This part closes the rear of a servo motor's frame and carries bearing, brake and terminal box. Distances run rearward from its front joint face.

- Frame tube: 100 mm square outside with 8 mm bevels, bore 89 mm; M5 × 20 screws on a 115 mm circle at 45°; 3 mm pin at 35 mm right, 35 mm down, seen from behind.
- Winding: ends 8 mm ahead of the face, radius 31 to 39 mm, corners rounded 1.6 mm; keep 3 mm away.
- Bearing: 40 × 12 mm, from 11 mm, free to slide; 110 N radial. A 39 mm spring behind it works at 3 mm and 100 N.
- Brake: face at 30 mm, 68 mm across, spigot 32 mm; three M4 screws on a 58 mm circle at 30°, 150°, 270°; 10 Nm.
- Encoder carrier: face at 86 mm, register 74 mm; M4 screws at ±31 mm both ways; 3 mm pin 41 mm above the axis.
- Terminal box: seat 53.5 mm above the axis; M4 screws 65 × 39 mm apart, centred at 42.25 mm; collar 53.2 × 41.2 mm; leads pass inside.

An outside earth screw is needed. IP65 (dust-tight, water jets), still air; 4,000 yearly.

One web does two jobs: the bearing's spring rests on its front and the brake bolts to its back. It is 4 mm thick, from 26 to 30 mm. Bosses behind the brake screws run forward to 13 mm, which gives depth for 11.5 mm of M4 thread.

I die-cast it in A380 with four slides, for corner pockets, fins and the cable window. The bearing seat, brake spigot and both registers are then turned.

The seat is 40.02 mm, so the bearing's outer ring can slide as the frame warms. The front register opens inside towards its tip, which keeps it over 3 mm from the end turns.

Seven fins at 8 mm pitch stand on each of three sides. The fourth carries the milled box pad. Its window is a cross, 54 × 42 mm with a 69 × 28 mm arm, so leads get room between the four screws.

The front pin hole is 0.2 mm oversize: the pin sets the angle, the register centres. A spot-faced M4 hole on the left side takes the earth screw.

The part in CadQuery (millimetres):

```python
"""Rear housing."""

import math
import cadquery as cq

SIDE, BEVEL = 100, 8
HALF = SIDE / 2
FRONT_L = 45
HOUSING_L = 233
REAR_L = 86
REAR_AT = FRONT_L + HOUSING_L
STOCK, DRAFT, LEAD_IN, SLIP = 0.5, 2, 0.5, 0.04  # machining stock, die draft in degrees, chamfers, play of a register
CLEAR = {2.5: 2.9, 3: 3.4, 4: 4.5, 5: 5.5}  # ISO 273 clearance holes
PITCH = {2.5: 0.45, 3: 0.5, 4: 0.7, 5: 0.8, 6: 1}
LEAD_DEEP = 11  # of the cored holes that drills follow
REGISTER_L = 7
GROOVE_W = 2.8
GROOVE_DEEP = 1.5
GROOVE_AT = 2
SCREW_SEAL_DEEP = 0.8
CARRIER_SEAL_D = 7
DOWEL_D, DOWEL_L, DOWEL_OUT, DOWEL_PLAY = 3, 8, 2.5, 0.2  # ISO 2338 pins that clock rear housing and encoder carrier
HOUSING_DOWEL, CARRIER_DOWEL = (35, -35), (0, 41)
DOWEL_SEAT_DEEP, DOWEL_HOLE_DEEP = DOWEL_L - DOWEL_OUT + 1, DOWEL_OUT + 0.3
BOLT_CIRCLE = 115
HUB_CIRCLE, HUB_SCREW_TURN, HUB_BOSS_R = 58, 30, 4.5  # brake screws
REAR_BEARING, REAR_BEARING_AT = (17, 40, 12, 24.4), 289  # 6203; its place counts from the motor's front flange, as REAR_AT does: 289 - 278 = 11 behind the joint face
FLOAT = 0.02  # the rear bearing slides in a G7 seat
SPRING_H = 3
REAR_REGISTER_D = 89
REAR_PLATE_T, REAR_END_T, REAR_ARM, REAR_FIN_TOP, END_FLATS, END_D = 4.5, 6, 25, 47.5, 90, 103
REAR_PLATE_BLEND, BARREL_BLEND = 4, 1.5
REAR_FIN_PITCH, REAR_FIN_T, REAR_FINS, FINNED_SIDES = 8, 2, 7, (0, 180, 270)
REAR_BARREL_R, REAR_WAIST_R, REAR_CONE = 46.5, 40, (24, 42)
END_BOSS_AT, END_BOSS_R, END_BOSS_FROM = 31, 6, 69
EARTH_AT, EARTH_Y, EARTH_PAD_END, EARTH_PAD_SUNK = 28, 20, 33, 3.5
PAD_TOP = 53.5
REAR_ROOM_R, BRAKE_ROOM_R, REAR_HUB_R, REAR_HUB_AT, WEB_T, BRAKE_BOSS_AT = 40.5, 36.5, 24.5, 8, 4, 13
ROOM_FLARE = 2  # keeps the register's tip over 3 from the end turns
WEB_AT = REAR_BEARING_AT + REAR_BEARING[2] + SPRING_H - REAR_AT
WINDOW_W, WINDOW_L, WINDOW_FLOOR, WINDOW_NECK, WINDOW_REACH = 42, 54, 29, 28, 69  # cable window
PAD_MID = (REAR_PLATE_T + REAR_L - REAR_END_T) / 2
PAD_SCREWS = (39, 65)  # across and along
REAR_CORING = [(19.5, 38.3, 6.5, 14), (10.5, 40.5, 4.5, 6), (26, 35.5, 4.5, 4)]  # under the pad, from the rear face: x, y, diameter, depth
FRONT_CORING = (19, 45.8, 4.5, 5)  # and from the joint face
CARRIER_REGISTER_D, SPOT_D = 74, 11
BRAKE_D = 68
BRAKE_SPIGOT_D = 32


def tan(degrees):
    return math.tan(math.radians(degrees))


def polar(radius, degrees):
    return radius * math.cos(math.radians(degrees)), radius * math.sin(math.radians(degrees))


def circle_of(diameter, count, first):
    return [polar(diameter / 2, first + 360 * k / count) for k in range(count)]


def corners_of(width, height):
    return [(i * width / 2, j * height / 2) for i, j in ((1, 1), (-1, 1), (-1, -1), (1, -1))]


CORNER_HOLES = circle_of(BOLT_CIRCLE, 4, 45)
HUB_HOLES = circle_of(HUB_CIRCLE, 3, HUB_SCREW_TURN)
CARRIER_HOLES = corners_of(2 * END_BOSS_AT, 2 * END_BOSS_AT)


def section(points):
    """A closed outline; a third number rounds that corner."""
    sketch = cq.Sketch().polygon([p[:2] for p in (*points, points[0])])
    for x, y, radius in (p for p in points if len(p) == 3):
        sketch = sketch.reset().vertices(cq.selectors.NearestToPointSelector((x, y, 0))).fillet(radius)
    return sketch.reset()


def turned(points):
    """A section of radius and z, revolved about the axis."""
    return cq.Workplane("XZ").placeSketch(section(points)).revolve(360, (0, 0, 0), (0, 1, 0))


def blended_barrel(start, end, length):
    """A barrel that blends from one radius and z to another."""
    tangent = (0.5 * (end[0] - start[0]), end[1] - start[1])
    return (
        cq.Workplane("XZ")
        .moveTo(*start)
        .spline([end], tangents=[tangent, tangent], includeCurrent=True)
        .lineTo(end[0], length)
        .lineTo(0, length)
        .lineTo(0, 0)
        .lineTo(start[0], 0)
        .close()
        .revolve(360, (0, 0, 0), (0, 1, 0))
    )


def rounded(length, width, radius):
    return cq.Sketch().rect(length, width).vertices().fillet(radius).reset()


def pocket(plane, at, length, width, radius, depth, floor_radius=0.0):
    """What a drafted core takes out, from the plane inward along its normal."""
    inset = depth * tan(DRAFT)
    floor = rounded(length - 2 * inset, width - 2 * inset, radius - inset)
    core = (
        cq.Workplane(plane)
        .center(*at)
        .placeSketch(rounded(length, width, radius), floor.moved(cq.Location((0, 0, depth))))
        .loft(ruled=True)
    )
    if floor_radius:
        core = core.faces(cq.selectors.DirectionMinMaxSelector(plane.zDir, True)).edges().fillet(floor_radius)
    return core


def side_plane(turn, distance):
    """On one of the four sides, looking at the axis: x runs along the axis, y to the left of that side."""
    return cq.Plane(origin=(*polar(distance, turn), 0), xDir=(0, 0, 1), normal=(*polar(-1, turn), 0))


def downward(z):
    return cq.Plane(origin=(0, 0, z), xDir=(1, 0, 0), normal=(0, 0, -1))


def cored_lead(drill, depth):
    """The tapered hole that the die leaves for a drill, down from z = 0."""
    radius = drill / 2 - 0.15
    return turned([(0, 0), (radius, 0), (radius - depth * tan(1.5), -depth), (0, -depth)])


def tapped(size, depth):
    """A tapped hole that goes down from z = 0; it is drilled two pitches deeper and ends in the drill's point."""
    core, end = (size - PITCH[size]) / 2, depth + 2 * PITCH[size]
    return turned([(0, 1), (size / 2, 1), (size / 2, -depth), (core, -depth), (core, -end), (0, -end - core * tan(31))])


def drilled(diameter, depth):
    """A blind hole that goes down from z = 0 and ends in the drill's point."""
    return turned([(0, 1), (diameter / 2, 1), (diameter / 2, -depth), (0, -depth - diameter / 2 * tan(31))])


def copies(tool, places):
    """The tool at each of the locations."""
    return cq.Workplane().newObject([tool.val().moved(place) for place in places])


def register(diameter, face, way):
    """Radius and z of a turned register with its O-ring groove, from the joint face to the tip."""
    r, root = (diameter - SLIP) / 2, diameter / 2 - GROOVE_DEEP
    along = [(r, 0), (r, GROOVE_AT), (root, GROOVE_AT), (root, GROOVE_AT + GROOVE_W), (r, GROOVE_AT + GROOVE_W), (r, REGISTER_L - LEAD_IN), (r - LEAD_IN, REGISTER_L)]
    return [(radius, face + way * z) for radius, z in along]


BRAKE_FACE = WEB_AT + WEB_T
REAR_SEAT = [(REAR_BEARING[1] / 2 + LEAD_IN, REAR_HUB_AT), (REAR_BEARING[1] / 2 + FLOAT / 2, REAR_HUB_AT + LEAD_IN), (REAR_BEARING[1] / 2 + FLOAT / 2, WEB_AT),
             (BRAKE_SPIGOT_D / 2, WEB_AT), (BRAKE_SPIGOT_D / 2, BRAKE_FACE + 1)]
CARRIER_SEAT = [(CARRIER_REGISTER_D / 2 + LEAD_IN, REAR_L), (CARRIER_REGISTER_D / 2, REAR_L - 1.5), (CARRIER_REGISTER_D / 2, REAR_L - REGISTER_L - 1), (BRAKE_ROOM_R - 1, REAR_L - REGISTER_L - 3)]
BRAKE_FACE_R = BRAKE_D / 2 + 0.4
BRAKE_TAP_DEEP, CARRIER_TAP_DEEP, PAD_TAP_DEEP, EARTH_TAP_DEEP = 11.5, 11, 7.5, 7
EARTH_FACE = REAR_FIN_TOP - 1.5


def window_cross(inset):
    """The window's outline, drawn in by the inset."""
    reach, length = WINDOW_REACH / 2 - inset, WINDOW_L / 2 - inset
    neck, width = WINDOW_NECK / 2 - inset, WINDOW_W / 2 - inset
    outer, inner = 3 - inset, 3 + inset
    return section([
        (reach, neck, outer), (length, neck, inner), (length, width, outer),
        (-length, width, outer), (-length, neck, inner), (-reach, neck, outer),
        (-reach, -neck, outer), (-length, -neck, inner), (-length, -width, outer),
        (length, -width, outer), (length, -neck, inner), (reach, -neck, outer),
    ])


def window_core():
    """The cable window: a cross between the box's four screws."""
    depth = PAD_TOP + STOCK - WINDOW_FLOOR
    plane = cq.Plane(origin=(0, PAD_TOP + STOCK, PAD_MID), xDir=(0, 0, 1), normal=(0, -1, 0))
    floor = window_cross(depth * tan(DRAFT)).moved(cq.Location((0, 0, depth)))
    return cq.Workplane(plane).placeSketch(window_cross(0), floor).loft(ruled=True)


def cast_rear_housing():
    front, back, end = -REGISTER_L - STOCK, REAR_L + STOCK, REAR_L - REAR_END_T
    barrel = blended_barrel((REAR_BARREL_R, REAR_CONE[0]), (REAR_WAIST_R, REAR_CONE[1]), REAR_L)

    outward = cq.Plane(origin=(REAR_ARM - 1, 0, 0), xDir=(0, 1, 0), normal=(1, 0, 0))
    boss = pocket(outward, (END_BOSS_AT + END_BOSS_R - 9.7, END_BOSS_FROM + 10), 20, 20, END_BOSS_R + 0.4, END_BOSS_AT + END_BOSS_R - REAR_ARM + 1, END_BOSS_R - 0.5)
    corner = (
        pocket(side_plane(0, HALF + 0.1), (PAD_MID, REAR_ARM + HALF / 2), end - REAR_PLATE_T - STOCK, HALF, 2.5, HALF + 0.1 - REAR_ARM, 1.2)
        .cut(boss)
        .cut(barrel)
        .edges()
        .filter(lambda e: e.BoundingBox().zlen > 10 and math.hypot(e.Center().x, e.Center().y) < HALF)  # along the barrel
        .fillet(BARREL_BLEND)
    )

    grooves = cq.Workplane()
    for turn in FINNED_SIDES:
        for y in ((k + 1 - REAR_FINS / 2) * REAR_FIN_PITCH for k in range(REAR_FINS - 1)):
            start = EARTH_PAD_END if (turn, y) == (180, -EARTH_Y) else REAR_PLATE_T + 0.4
            grooves = grooves.add(pocket(side_plane(turn, REAR_FIN_TOP + 0.1), ((start + end - 0.1) / 2, y), end - 0.1 - start, REAR_FIN_PITCH - REAR_FIN_T, 1, 17))
    start, stop = REAR_PLATE_T + 0.4, 2 * EARTH_AT - EARTH_PAD_END + 1  # the earth pad is sunk in front of its screw
    grooves = grooves.add(pocket(side_plane(180, REAR_FIN_TOP + 0.1), ((start + stop) / 2, -EARTH_Y), stop - start, REAR_FIN_PITCH - REAR_FIN_T, 1, EARTH_PAD_SUNK, 0.8))

    seat = REAR_BEARING[1] / 2 - STOCK
    winding_room = turned([(0, front), (REAR_ROOM_R + ROOM_FLARE, front), (REAR_ROOM_R, front + ROOM_FLARE), (REAR_ROOM_R - 1.2, WEB_AT, 2),
                           (REAR_HUB_R + 0.8, WEB_AT, 2), (REAR_HUB_R, REAR_HUB_AT - STOCK), (seat + 0.25, REAR_HUB_AT - STOCK),
                           (seat - 0.3, WEB_AT - STOCK, 1), (BRAKE_SPIGOT_D / 2 - 0.4, WEB_AT - STOCK), (BRAKE_SPIGOT_D / 2 - 0.7, BRAKE_FACE + STOCK), (0, BRAKE_FACE + STOCK)])
    # the brake's bosses, tied to the hub
    hub_boss = pocket(downward(BRAKE_FACE), (HUB_CIRCLE / 2 - 2, 0), 2 * HUB_BOSS_R + 4.5, 2 * HUB_BOSS_R + 0.5, HUB_BOSS_R, BRAKE_FACE - BRAKE_BOSS_AT)
    for k in range(3):
        winding_room = winding_room.cut(hub_boss.rotate((0, 0, 0), (0, 0, 1), HUB_SCREW_TURN + 120 * k))

    housing = (
        cq.Workplane("XY", origin=(0, 0, -STOCK))
        .box(SIDE, SIDE, end + STOCK, centered=(True, True, False))
        .edges("|Z")
        .chamfer(BEVEL)
        .edges("|Z")
        .fillet(REAR_PLATE_BLEND)
        .intersect(turned([(0, -1), (SIDE, -1), (SIDE, REAR_CONE[0]), (END_D / 2 - 0.5, end - 1.5), (END_D / 2 - 0.5, end), (0, end)]))
    )
    fall = (
        cq.Workplane("XZ")
        .polyline([(HALF + 1, REAR_PLATE_T - 0.1), (REAR_FIN_TOP, REAR_PLATE_T + 0.1), (END_FLATS / 2, end), (HALF + 1, end)])
        .close()
        .extrude(REAR_ARM + 3, both=True)
    )
    for turn in (*FINNED_SIDES, 90):
        housing = housing.cut(fall.rotate((0, 0, 0), (0, 0, 1), turn))

    # the rear end's outline: four flats within a circle
    end_t = REAR_END_T + STOCK + 2
    flats = cq.Workplane("XY", origin=(0, 0, end - 2)).rect(END_FLATS, END_FLATS).extrude(end_t)
    rear_end = cq.Workplane("XY", origin=(0, 0, end - 2)).circle(END_D / 2).extrude(end_t).intersect(flats).edges("|Z").fillet(6)
    pad = (
        cq.Workplane("YZ")
        .polyline([(WINDOW_FLOOR, REAR_PLATE_T / 2), (PAD_TOP + STOCK, REAR_PLATE_T + 0.3), (PAD_TOP + STOCK, end - 0.3), (WINDOW_FLOOR, end + 1)])
        .close()
        .extrude(REAR_ARM, both=True)
    )
    housing = housing.union(rear_end).union(pad).cut(grooves).union(barrel)
    for pocketed in (corner, corner.mirror("XZ"), corner.rotate((0, 0, 0), (0, 0, 1), 180), corner.mirror("YZ")):
        housing = housing.cut(pocketed)

    housing = (
        housing
        .union(turned([(0, front), (REAR_REGISTER_D / 2 + 0.4, front), (REAR_REGISTER_D / 2 + 0.7, 0), (0, 0)]))
        .cut(winding_room)
        .cut(turned([(0, BRAKE_FACE + STOCK), (BRAKE_ROOM_R - 1.3, BRAKE_FACE + STOCK, 0.8), (BRAKE_ROOM_R + 0.1, back), (0, back)]))
        .cut(window_core())
    )

    screws = [cq.Location((x, y, back)) for x, y in CARRIER_HOLES]
    screws += [cq.Location((x, y, BRAKE_FACE + STOCK)) for x, y in HUB_HOLES]
    screws += [cq.Location((x, PAD_TOP + STOCK, PAD_MID + z), (-90, 0, 0)) for x, z in corners_of(*PAD_SCREWS)]
    housing = housing.cut(copies(cored_lead(4 - PITCH[4], LEAD_DEEP), screws))
    housing = housing.cut(copies(cored_lead(4 - PITCH[4], 9.5), [cq.Location((-REAR_FIN_TOP, EARTH_Y, EARTH_AT), (0, -90, 0))]))
    for x, y, diameter, depth in REAR_CORING:
        housing = housing.cut(copies(cored_lead(diameter, depth), [cq.Location((side * x, y, back)) for side in (1, -1)]))
    x, y, diameter, depth = FRONT_CORING
    return housing.cut(copies(cored_lead(diameter, depth), [cq.Location((side * x, y, -STOCK), (180, 0, 0)) for side in (1, -1)]))


housing = (
    cast_rear_housing()
    .cut(turned([(SIDE, 0), *register(REAR_REGISTER_D, 0, -1), (REAR_HUB_R, -REGISTER_L), (REAR_HUB_R, -REGISTER_L - 2), (SIDE, -REGISTER_L - 2)]))
    .cut(turned([(0, 0), (REAR_HUB_R + 1, 0), (REAR_HUB_R + 1, REAR_HUB_AT), *REAR_SEAT, (0, BRAKE_FACE + 1)]))
    .cut(turned([(0, REAR_L + 2), (SIDE, REAR_L + 2), (SIDE, REAR_L), *CARRIER_SEAT, (BRAKE_FACE_R, BRAKE_FACE + 2), (BRAKE_FACE_R, BRAKE_FACE),
                 (BRAKE_SPIGOT_D / 2 + LEAD_IN, BRAKE_FACE), (BRAKE_SPIGOT_D / 2 - 0.1, BRAKE_FACE - LEAD_IN - 0.1), (0, BRAKE_FACE - LEAD_IN - 0.1)]))
    .cut(cq.Workplane("XY").box(SIDE, 2, REAR_L).translate((0, PAD_TOP + 1, REAR_L / 2)))
    .cut(cq.Workplane("XY", origin=(0, 0, REAR_PLATE_T)).pushPoints(CORNER_HOLES).circle(SPOT_D / 2).extrude(4))
    .cut(cq.Workplane("XY").pushPoints(CORNER_HOLES).circle(CLEAR[5] / 2).extrude(REAR_PLATE_T))
    .cut(copies(tapped(4, BRAKE_TAP_DEEP), [cq.Location((x, y, BRAKE_FACE)) for x, y in HUB_HOLES]))
    .cut(copies(tapped(4, CARRIER_TAP_DEEP), [cq.Location((x, y, REAR_L)) for x, y in CARRIER_HOLES]))
    .cut(cq.Workplane("XY", origin=(0, 0, REAR_L)).pushPoints(CARRIER_HOLES).circle(CARRIER_SEAL_D / 2).extrude(-SCREW_SEAL_DEEP))
    .cut(copies(tapped(4, PAD_TAP_DEEP), [cq.Location((x, PAD_TOP, PAD_MID + z), (-90, 0, 0)) for x, z in corners_of(*PAD_SCREWS)]))
    .cut(cq.Workplane("YZ", origin=(-EARTH_FACE, EARTH_Y, EARTH_AT)).circle(SPOT_D / 2 - 1).extrude(-3))
    .cut(copies(tapped(4, EARTH_TAP_DEEP), [cq.Location((-EARTH_FACE, EARTH_Y, EARTH_AT), (0, -90, 0))]))
    .cut(copies(drilled(DOWEL_D + DOWEL_PLAY, DOWEL_HOLE_DEEP), [cq.Location((*HOUSING_DOWEL, 0), (180, 0, 0))]))
    .cut(copies(drilled(DOWEL_D, DOWEL_SEAT_DEEP), [cq.Location((*CARRIER_DOWEL, REAR_L))]))
)

result = housing
```
